The front bearing of a servo motor sits in an aluminium hub and has to be held in from behind. Take the bearing's rear face as z = 0, with z pointing toward the rotor.

The bearing is 62 mm across. Only its outer ring may be touched, which means outside a diameter of 53. Its width varies by up to 0.12 mm, and with the widest bearing the hub's face lies at z = −0.15. The hub has four M3 threads, 8 deep, at radius 34.8 and 90° apart.

The rotor spins with its face at z = 4, and coil ends begin at radius 41.3. A 38 mm collar on the shaft turns in the middle.

The shaft can push the bearing against this part with 490 N. The outer ring must also not creep round when the hub is hot and its seat loosens. We need 20,000 a year.

With only 4 mm between bearing and rotor, a flat plate with sunk screw heads is the way. I use 3 mm S355, which leaves 1 mm to the rotor. One stroke of a compound die blanks bore and outline, the holes are drilled and countersunk in a jig, and the plate is zinc plated.

The bore is 55, so the plate bears on the outer ring only and stays far from the shaft's collar. The outside is 80, which leaves 1.3 mm to the coil ends and 1.8 mm of metal outside the countersinks.

The four holes are 3.4 with 6.8 countersinks at 90°, so M3 countersunk heads lie flush. 490 N is about 120 N a screw, which is little for an M3.

Because the bearing stands proud of the hub by 0.15 at most and still by 0.03 when it is narrowest, the plate always lands on the ring first. The screws therefore clamp the ring, and that also stops it creeping.

The part in build123d (millimetres):

```python
"""Bearing retainer. Here z = 0 is the face toward the rotor, with the countersinks, and z points toward the bearing: the brief's z = 3, turned over."""

from math import cos, radians, sin
from build123d import *

CLEARANCE = {2.5: 2.9, 3: 3.4, 4: 4.5, 5: 5.5}
RETAINER_D = 80
RETAINER_BORE = 55
RETAINER_T = 3
RETAINER_SCREW_R = 34.8
RETAINER_SINK = 6.8


def polar(r, angle):
    return r * cos(radians(angle)), r * sin(radians(angle))


QUARTERS = (0, 90, 180, 270)
RETAINER_SCREWS = [polar(RETAINER_SCREW_R, 45 + a) for a in QUARTERS]


def outline(points, plane=Plane.XY):
    """A polygon; a third number rounds that corner."""
    with BuildSketch() as sketch:
        Polygon(*[p[:2] for p in points], align=None)
        for p in points:
            if len(p) > 2:
                fillet(sketch.vertices().sort_by_distance(p[:2])[0], p[2])
    return plane * sketch.sketch


def section(points):
    return outline(points, Plane.XZ)


def ring_section(bore, outside, z0, z1):
    return section([(bore / 2, z0), (outside / 2, z0), (outside / 2, z1), (bore / 2, z1)])


OVER = Rot(180, 0, 0)


def plain_ring(bore, outside, height):
    with BuildPart() as ring:
        revolve(ring_section(bore, outside, 0, height), Axis.Z)
    return ring.part


with BuildPart() as retainer:
    add(plain_ring(RETAINER_BORE, RETAINER_D, RETAINER_T))
    with Locations([Pos(*p) * OVER for p in RETAINER_SCREWS]):
        CounterSinkHole(CLEARANCE[3] / 2, RETAINER_SINK / 2, counter_sink_angle=90)

result = retainer.part
```
